Please design the displacement rod of a 20 µL pipette. An 8 mm stroke must sweep 20.0 to 20.5 µL, and a further 2 mm blows out the last drop.

Datum is the rod's upper end. The top 14 mm will be enclosed in a moulded plastic head, which pulls the rod up against about 1 N of seal drag. The rod slides through a fixed, greased O-ring of 1 mm cord. With the rod at its highest, the lower face of the ring is 72.2 mm below the datum, and it must always run on the full diameter. Under the ring is an air bore, at least 2.1 mm wide as far as 87 mm below the datum.

The user takes the rod out, washes it and pushes it back through the ring by hand. Moist air and ethanol reach it. 50,000 a year.

The swept volume fixes the diameter: 20.0 to 20.5 µL over 8 mm allows 1.784 to 1.806 mm. I take 1.8 mm, which gives 20.4 µL. That window is only 0.02 mm wide, so the rod is cut from wire and ground centreless, which also gives the smooth surface that a seal needs. It is 316 stainless, passivated, for moisture and washing.

The length is 76 mm. At the highest position that leaves 3 mm of full diameter below the O-ring before the lead-in starts. At the bottom of the stroke the end stays within the air bore, with 0.15 mm or more a side.

The lower end tapers over 0.8 mm to 1.3 mm, so that it opens the O-ring without cutting it each time the user puts it back. Near the upper end, a groove 0.2 mm deep with sloping sides gives the moulded head its hold.

The model, in OpenSCAD:

```openscad
// Piston rod. Z = 0 is its lower end, and Z points up; the brief's datum, the upper end, is at Z = ROD_L.

$fn = 96;

ROD_D = 1.8;
ROD_L = 76;

r = ROD_D / 2;

// lead-in for the seal, groove for the head
rotate_extrude()
    polygon([
        [0, 0],
        [r - 0.25, 0],
        [r, 0.8],
        [r, ROD_L - 4],
        [r - 0.2, ROD_L - 3.8],
        [r - 0.2, ROD_L - 2.8],
        [r, ROD_L - 2.6],
        [r, ROD_L],
        [0, ROD_L]
    ]);
```
